The lid closes the top of a servo drive's electronics housing and carries its connectors. Positions are (x, y) in mm from the housing's centreline and foremost edge, which lies below the top because the walls slope.

The housing's top is 56.1 × 72.1, starting at y 0.4, with an opening 50.8 wide from y 3.9 to 70, its corners cut off by 6.5 at 45°, and M3 threads at (±25, 4.5) and (±25, 68.5). Across the middle 42.8 of the front, a recess for a panel sets the top's edge back to y 1.3. A rib, level with the top, reaches in from the left wall to x −21.6 at y 39. The gasket is 54.6 × 70.6 outside, 3.1 wide and 1.5 thick, and works at 1.2; its corners are cut off by 8.2 at 45°, to pass inside the screws.

It carries a power inlet at (−7.5, 26) with an 11.2 mm neck and M2.5 screws 12 to either side; M12 × 1 connectors at (±12, 57), with O-rings; an M4 earth screw at (21.2, 18); and 2 mm light pipes at (−11.1, 9.5) and (−7.4, 9.5).

IP54. The earth must reach the housing through the lid, and the lid must not go on back to front. 3,000 a year.

Bosses, recesses and large holes on a thin plate suit die casting at 3,000 a year, so the lid is A380, 5 mm high with a 2.5 mm wall. Only threads, small holes and seats are machined, all from above.

The gasket lies in a 1.2 mm recess, so the rim lands metal on metal and sets the squeeze. Only above the panel's recess has the rim nothing below it; the gasket still has 2.6 mm of the housing to sit on there. Around the M12 holes the plate stays 3.8 mm thick, nearly four turns of thread.

Screw holes for the inlet and the earth are blind, in bosses that leave more than 1.5 mm of metal below the drill. No water can follow the threads.

Paint would break the earth path. The earth screw therefore gets a bare 11 mm spot face, and each lid screw a bare 6 mm one in a lowered corner.

A 3.7 mm lug hangs 2.5 mm below the rim at (22.3, 34). Fitted correctly it drops into the opening; turned round, it lands on the housing's rib.

The part in CadQuery (millimetres):

```python
"""Connector lid."""

import math
import cadquery as cq

PITCH = {2.5: 0.45, 3: 0.5, 4: 0.7, 5: 0.8, 10: 0.75, 12: 1}
CLEAR = {2.5: 2.7, 3: 3.4, 4: 4.5}
GASKET_GAP = 1.2
GASKET_W = 3.1
MOTOR_W = 57
BOX_L = 73
POST_D = 5.9
LID_H, LID_WALL, LID_R = 5, 2.5, 2
LID_PITCH, LID_NOTCH_Z, LID_NOTCH_R = (50, 64), 3.2, 3.4
SPOT_FACE, LID_SEAT_D, EARTH_SEAT_D = 0.3, 6, 11  # bare seats, which carry the earth into the housing
LID_SEAT_Z = LID_NOTCH_Z - SPOT_FACE
LUG_AT = (22.3, 34)
LUG_D = 3.7
LUG_Z = -2.5
LID_GASKET_SIZE, LID_GASKET_BEVEL, LID_GASKET_R = (54.6, 70.6), 8.2, 5
POWER_AT, POWER_SCREWS, POWER_HOLE = (-7.5, 26), 24, 12
M12_PITCH = 24
M12_Y = 57
M12_THREAD = 12
EARTH_AT, EARTH_BOSS_D, EARTH_BOSS_Z = (21.2, 18), 8, -3.6
EARTH_DEPTH, EARTH_BOSS_SHIFT, INLET_DEPTH, INLET_BOSS_Z = 5.3, 1.05, 4.2, -1.6  # blind, to keep the lid tight
LAMPS, LAMP_D = [(-11.1, 9.5), (-7.4, 9.5)], 2


def grid(x, y=None):
    """The four corners of a hole pattern."""
    return [(i * x / 2, j * (y or x) / 2) for i, j in ((-1, -1), (1, -1), (1, 1), (-1, 1))]


def octagon(width, height, bevel, radius):
    return (
        cq.Sketch()
        .rect(width, height)
        .vertices().chamfer(bevel)
        .reset()
        .vertices().fillet(radius)
        .reset()
    )


def inset_bevel(bevel, by):
    """The corner bevel of an octagon whose sides are all moved inward."""
    return bevel - by * (2 - math.sqrt(2))


def drill_depth(thread, depth):
    return depth + 1.6 * PITCH[thread]


def level(z, y=0):
    """A horizontal workplane at height z."""
    return cq.Workplane("XY", origin=(0, y, z))


def tapped_hole(body, places, z, thread, depth):
    """A blind thread and its core hole, down from height z."""
    return (
        body.copyWorkplane(level(z))
        .pushPoints(places).hole(thread, depth)
        .pushPoints(places).hole(thread - PITCH[thread], drill_depth(thread, depth))
    )


LID_SCREWS = [(x, BOX_L / 2 + y) for x, y in grid(*LID_PITCH)]
M12_AT = [(side * M12_PITCH / 2, M12_Y) for side in (-1, 1)]
POWER_SCREWS_AT = [(POWER_AT[0] + side * POWER_SCREWS / 2, POWER_AT[1]) for side in (-1, 1)]


def lid_gasket_line(inset):
    return octagon(LID_GASKET_SIZE[0] - 2 * inset, LID_GASKET_SIZE[1] - 2 * inset, inset_bevel(LID_GASKET_BEVEL, inset), LID_GASKET_R - inset)


def lid_casting():
    outline = cq.Sketch().rect(MOTOR_W, BOX_L).vertices().fillet(LID_R).reset()
    casting = (
        level(0, BOX_L / 2)
        .placeSketch(outline)
        .extrude(LID_H, taper=2.2)
        .faces(">Z").edges().fillet(0.6)
    )

    notches = (
        cq.Sketch()
        .push(grid(LID_PITCH[0] + 6, LID_PITCH[1] + 6))
        .rect(2 * LID_NOTCH_R + 6, 2 * LID_NOTCH_R + 6)
        .reset()
        .vertices().fillet(LID_NOTCH_R)
        .reset()
    )
    casting = casting.cut(
        level(LID_H, BOX_L / 2).placeSketch(notches).extrude(LID_NOTCH_Z - LID_H, taper=6)
    )
    casting = casting.cut(
        level(0, BOX_L / 2).placeSketch(lid_gasket_line(-0.3)).extrude(GASKET_GAP, taper=8)
    )

    ceiling = LID_H - LID_WALL
    pocket = (
        level(GASKET_GAP, BOX_L / 2)
        .placeSketch(lid_gasket_line(GASKET_W))
        .extrude(ceiling - GASKET_GAP, taper=8)
        .cut(level(ceiling).pushPoints(M12_AT).circle(M12_THREAD / 2 + 3).extrude(-ceiling, taper=8))
    )
    casting = casting.cut(pocket)

    inlet_bosses = (
        level(ceiling)
        .pushPoints(POWER_SCREWS_AT)
        .circle(POST_D / 2)
        .extrude(INLET_BOSS_Z - ceiling, taper=4)
    )
    earth_boss = (
        level(ceiling)
        .pushPoints([(EARTH_AT[0] - EARTH_BOSS_SHIFT, EARTH_AT[1])])
        .circle(EARTH_BOSS_D / 2)
        .extrude(EARTH_BOSS_Z - ceiling, taper=2.3)
    )
    lug = level(ceiling).pushPoints([LUG_AT]).circle(LUG_D / 2).extrude(LUG_Z - ceiling, taper=4)
    casting = casting.union(inlet_bosses).union(earth_boss).union(lug)

    openings = (
        level(0)
        .pushPoints([POWER_AT]).circle(POWER_HOLE / 2 + 0.4)
        .pushPoints(M12_AT).circle(M12_THREAD / 2 - 0.8)
        .extrude(LID_H, taper=5)
    )
    return casting.cut(openings)


lid = lid_casting()
for places, d in ((LID_SCREWS, CLEAR[3]), (M12_AT, M12_THREAD), (LAMPS, LAMP_D)):
    lid = lid.copyWorkplane(level(LID_H)).pushPoints(places).hole(d)
lid = tapped_hole(lid, POWER_SCREWS_AT, LID_H, 2.5, INLET_DEPTH)
lid = lid.cut(level(LID_SEAT_Z).pushPoints(LID_SCREWS).circle(LID_SEAT_D / 2).extrude(LID_H))
lid = lid.cut(level(LID_H - SPOT_FACE).pushPoints([EARTH_AT]).circle(EARTH_SEAT_D / 2).extrude(SPOT_FACE))
lid = tapped_hole(lid, [EARTH_AT], LID_H - SPOT_FACE, 4, EARTH_DEPTH)

result = lid
```
